An encoder rides on the end of a motor's shaft. Its body must not turn, yet has to follow the shaft's small movements. Design the link to the housing. z runs rearward from the tops of four posts; x and y start at the axis.
- Posts: M3 threads at x ±39.5, y ±9, z 0, driven from behind.
- Encoder: flats at y +26 and -26, 20 mm wide, from z 15.5 to 21. Each has two M3 threads at x ±6, z 18.25. The body, 50 mm across, starts at z 10.
- A nut of 38 mm turns up to z 8. A fixed boss of 61 mm ends at z 4.
- Shaft run-out is 0.03 mm, with some axial drift as it warms. Side force on the encoder's bearings: 3 N at most.
- Stiffness against turning: at least 500 N m/rad.
- Endless running at up to 2,500 rpm. 5,000 a year.

The link must be stiff in one direction, turning, and soft in the others. Thin leaves do this without play or wear. One blank of 0.2 mm hard 301 strip is stamped and folded into two crossed pairs.

Two legs, 26 mm wide, stand on the posts at x ±34 and yield sideways. Two ears, 20 mm wide, lie on the encoder's flats and yield up and down. The flat frame between them, at z 7, yields along the axis. Against turning, all leaves are loaded in their own planes.

I estimate 45 N/mm sideways, so 0.03 mm of run-out gives 1.4 N, and about 1,000 N m/rad; both are to be tested.

The frame's 42 mm hole clears the turning nut by 2 mm all round, and the legs stand outside the boss. Inside bend radii are 1 mm at the legs and 1.6 mm at the ears, at least five times the thickness, since hard strip cracks in sharper folds. Eight 3.4 mm holes take the screws.

CAD program (build123d, mm):

```python
"""Torque arm. A folded spring in two crossed pairs of leaves: the legs on the posts yield across, the ears on the encoder up and down, the frame along the axis.

It follows the shaft with about 45 N/mm radially and 2 N/mm axially, and holds the encoder with about 1,000 N m/rad.
Here z starts at the frame's front face, 7 mm behind the tops of the posts."""

from math import acos, sin, tan
from build123d import *

HOUSING_END_AT = 176
CLEARANCE = {3: 3.4, 4: 4.5, 5: 5.5, 6: 6.6, 10: 11}
SHAFT_END_AT = 208.5
POST_X = 39.5
POST_Y = 9
POST_END = 24
ENCODER_AT = SHAFT_END_AT + 1.5
ENCODER_BASE = 11
FLAT_Y = 26
FLAT_W = 20
FLAT_FROM = 5.5
FLAT_PITCH = 12
ARM_AT = ENCODER_AT - 3
ARM_T, ARM_SCREW, ARM_BORE, ARM_CORNER = 0.2, 3, 42, 1.5
LEG_X, LEG_W, LEG_H, LEG_BEND, TOE_X = 34, 26, ARM_AT - HOUSING_END_AT - POST_END, 1, 44
EAR_H, EAR_BEND, EAR_SCREW_Z = 15, 1.6, ENCODER_AT - ARM_AT + (FLAT_FROM + ENCODER_BASE) / 2
UP = (Align.CENTER, Align.CENTER, Align.MIN)


def square(side):
    return [(x * side / 2, y * side / 2) for x, y in ((1, 1), (-1, 1), (-1, -1), (1, -1))]


POST_HOLES = [(x * POST_X, y * POST_Y) for x, y in square(2)]
EAR_HOLES = [(x * FLAT_PITCH / 2, side) for x, side in square(2)]


def rounded(corners):
    """Start, middle and end of the arc at each corner of a closed outline; a sharp corner has no middle."""
    points, turns = [Vector(*c[:2]) for c in corners], []
    for k, corner in enumerate(corners):
        here = points[k]
        if len(corner) == 2:
            turns.append((here, None, here))
            continue
        back, on = (points[k - 1] - here).normalized(), (points[(k + 1) % len(points)] - here).normalized()
        half, radius = acos(back.dot(on)) / 2, corner[2]
        turns.append((here + back * radius / tan(half), here + (back + on).normalized() * (radius / sin(half) - radius), here + on * radius / tan(half)))
    return turns


def outline(corners, plane=Plane.XY):
    """A sketch through corners (x, y) or (x, y, radius)."""
    with BuildSketch(plane) as sketch:
        with BuildLine():
            turns = rounded(corners)
            for (start, middle, end), following in zip(turns, turns[1:] + turns[:1]):
                if middle is not None:
                    ThreePointArc(start, middle, end)
                Line(end, following[0])
        make_face()
    return sketch.sketch


def mirrored(corners):
    return [(u, -v, *r) for u, v, *r in reversed(corners)]


def on_flat(x, side, y, z):
    """A place on the upper or lower flat, facing outward."""
    return Plane((x, side * y, z), x_dir=(1, 0, 0), z_dir=(0, side, 0)).location


FRAME_X, FRAME_Y = LEG_X - ARM_T - LEG_BEND, FLAT_Y - EAR_BEND  # where the bends begin


def arm_frame():
    """The corners of a quarter of the torque arm's frame, from a leg to an ear."""
    return [(FRAME_X - 1.5, LEG_W / 2, 2), (FLAT_W / 2, FRAME_Y - 1.5, 2)]


quarter = [(FRAME_X, LEG_W / 2), *arm_frame(), (FLAT_W / 2, FRAME_Y)]
half = quarter + [(-x, y, *r) for x, y, *r in reversed(quarter)]
leg = [(FRAME_X - 1, 0), (LEG_X - ARM_T, 0, LEG_BEND), (LEG_X - ARM_T, -LEG_H, LEG_BEND + ARM_T), (TOE_X, -LEG_H), (TOE_X, ARM_T - LEG_H),
       (LEG_X, ARM_T - LEG_H, LEG_BEND), (LEG_X, ARM_T, LEG_BEND + ARM_T), (FRAME_X - 1, ARM_T)]
ear = [(FRAME_Y - 1, 0), (FLAT_Y + ARM_T, 0, EAR_BEND + ARM_T), (FLAT_Y + ARM_T, EAR_H), (FLAT_Y, EAR_H), (FLAT_Y, ARM_T, EAR_BEND), (FRAME_Y - 1, ARM_T)]
with BuildPart() as arm:
    extrude(outline(half + mirrored(half)), amount=ARM_T, dir=(0, 0, 1))
    Hole(ARM_BORE / 2)
    for side in (1, -1):
        extrude(outline([(side * x, *rest) for x, *rest in leg], Plane.XZ), amount=LEG_W / 2, both=True)
        extrude(outline([(side * y, *rest) for y, *rest in ear], Plane.YZ), amount=FLAT_W / 2, both=True)
    tips = [edge for edge in arm.edges() if edge.length < 2 * ARM_T and (abs(edge.center().X) > TOE_X - ARM_T or edge.center().Z > EAR_H - ARM_T)]
    fillet(tips, ARM_CORNER)
    with Locations(*[(x, y, -LEG_H) for x, y in POST_HOLES], *[on_flat(x, side, FLAT_Y, EAR_SCREW_Z) for x, side in EAR_HOLES]):
        Cylinder(CLEARANCE[ARM_SCREW] / 2, ARM_T, align=UP, mode=Mode.SUBTRACT)

result = arm.part
```
